- Protects the cables that run through the middle of a robot's forearm drive.
- Datum: the front face of the forearm's hub, sizes measured backward along the drive's axis.
- Hub: 34 mm bore, 24 mm long; three M4 threads on a 46 circle in its front face. The part turns with this hub.
- Drive shaft: hollow, 36 mm bore, from 25 to 106 mm behind the face. It spins at up to 2,300 rpm.
- Screw heads on the shaft's end reach back to 110 mm.
- Cables: a sleeved bundle about 14 mm across, with loose plugs that are drawn through.
- No load but the cables' rubbing as the forearm rolls ±180°.
- 1,000 a year.

The cables must never touch the spinning shaft or its screw heads, so the tube runs the whole way and ends at 112 mm, 2 mm past the heads.

Between cables and shaft there is only the 36 mm bore. I give the tube 33 mm outside, which leaves a gap of 1.5 mm all round, and a bore of 28, twice the bundle, so that plugs can be drawn through. That makes a wall of 2.5 mm, and in steel it stays straight and wears well. It is turned from C45 hollow bar and bored from both ends. The bar must be as wide as the 54 mm flange, so over four fifths of it goes into chips, at least 1.2 kg a piece; that is the price of tube and flange in one.

It is held at one end only. A 34 mm spigot, 22 mm long, fits the hub with 0.04 mm of play, so the free end can lean by about 0.04 / 22 x 90 = 0.16 mm, far less than the gap. A flange 54 mm across and 3 mm thick takes the three screws. Both mouths are chamfered by 1 mm to spare the sleeve.

The model, in CadQuery:

```python
"""J4 cable tube."""

import cadquery as cq

PLAY = 0.04
CLEARANCE = {3: 3.4, 4: 4.5, 5: 5.5, 6: 6.6, 8: 9, 10: 11, 12: 13.5}

# A turned profile with its chamfers drawn out: (radius, height).
J4_TUBE = [
    (14, -2), (15, -3),
    (26.5, -3), (27, -2.5),
    (27, 0),
    (17 - PLAY / 2, 0), (17 - PLAY / 2, 22),
    (16.5, 23),
    (16.5, 111.5), (16, 112),
    (15, 112), (14, 111),
]

piece = cq.Workplane("XZ").polyline(J4_TUBE).close().revolve(360, (0, 0), (0, 1))

# flange screws
J4_TUBE_HOLES = (
    cq.Workplane("XY", origin=(0, 0, -3))
    .polarArray(46 / 2, 30, 360, 3)
    .circle(CLEARANCE[4] / 2)
    .extrude(3 + 1)
)

result = piece.cut(J4_TUBE_HOLES)
```
